An emergency stop button has to stand upright at the tail of a small outdoor rover, where a bystander strikes it from above with up to 200 N. The part that holds it is screwed to the right-hand face, as seen from the front, of a mast, 16 mm wide and 14 mm deep, with two M5 screws 8 and 32 mm below the mast's top, and the button stands behind the mast. The button needs a 22.3 mm hole; its contact block below is 29.5 mm wide and 38 mm long, reaches 47 mm down from the panel's top and must be shielded from above and all round, with access from below; two are needed a year.

Shield and bracket can be one piece if it is printed, and two a year would never repay a mould. I use PA12, which is tough enough for blows.

The hood is a box of 48 × 51 × 56 mm with 3 mm walls, save the front one, which is 6 mm thick. Inside it measures 42 mm, so the 38 mm contact block has 2 mm at each end, and its lower end stays 9 mm inside the open bottom. The outer edges are rounded, as hands will hit them.

A lug 5 mm thick and 41 mm high reaches forward along the mast's side. A 200 N blow on the button's axis acts 34 mm behind the screws and bends the lug there with 6.8 N m. Less the two screw holes, its section modulus is about 1,000 mm³, so the stress is 7 MPa. The lug is off-centre, so it is also twisted, but its own stress stays far below what PA12 bears. The two screws are 24 mm apart and stop the hood from tipping.

The front wall, on which the lug ends, is twice as thick as the others. If it were 3 mm too, the blow would act 24 mm behind its face, and the 4.8 N m would load it along the lug with up to 6 × 4,800 / 41² = 17 N/mm. A strip of it, held at both side walls, would then bear about 67 MPa, and printed PA12 bears only some 48 MPa; the panel above and the mast in front would relieve it, but not surely enough. With 6 mm the blow acts 27 mm behind the face and the load is 6 × 5,400 / 41² = 19 N/mm, but the same sum gives only about 19 MPa. Even if the thinner side walls merely prop the strip, it bears about 25 MPa.

The model, in CadQuery:

```python
"""Stop hood. Holds the stop button upright behind the mast, where a hand strikes it from above; open below.
The button's axis is the z axis, and y runs to the rear. The hood's top lies on z = 0, 15 above the mast's top."""

import cadquery as cq

CLEAR = {3: 3.4, 4: 4.5, 5: 5.5, 6: 6.6, 8: 9}
SKIN = 3
TRUSS_T = 16
MAST_Y, MAST_Z = (360, 374), (226, 400)
HOOD = (48, 51, 56)
HOOD_FRONT_T = 6  # the wall that the lug bends
HOOD_TOP = 415
HOOD_LUG_T = 5
HOOD_SCREW_Z = (368, 392)
STOP_HOLE = 22.3

MAST_MIDDLE = sum(MAST_Y) / 2
HOOD_HOLES = [(MAST_MIDDLE, z) for z in HOOD_SCREW_Z]

wide, long, high = HOOD
inside = long - SKIN - HOOD_FRONT_T
front = -inside / 2 - HOOD_FRONT_T  # lies against the mast's rear face

# the lug on the mast
lug_long = MAST_Y[1] - MAST_Y[0]
lug = cq.Workplane(origin=(TRUSS_T / 2, front - lug_long, -high)).box(
    HOOD_LUG_T, lug_long, MAST_Z[1] - HOOD_TOP + high, centered=False
)

cavity = (
    cq.Workplane(origin=(0, 0, -SKIN))
    .rect(wide - 2 * SKIN, inside)
    .extrude(-high)
    .edges("|Z")
    .fillet(SKIN)
)

hood = (
    cq.Workplane(origin=(0, front + long / 2, 0))
    .rect(wide, long)
    .extrude(-high)
    .edges("|Z")
    .fillet(2 * SKIN)
    .faces(">Z")
    .edges()
    .fillet(2)
    .union(lug)
    .cut(cavity)
    .faces(">Z")
    .workplane(origin=(0, 0, 0))
    .hole(STOP_HOLE, SKIN)
    .copyWorkplane(cq.Workplane("YZ", origin=(TRUSS_T / 2 + HOOD_LUG_T, 0, 0)))
    .pushPoints([(y - MAST_Y[1] + front, z - HOOD_TOP) for y, z in HOOD_HOLES])
    .circle(CLEAR[5] / 2)
    .cutBlind(-HOOD_LUG_T)
)

result = hood
```
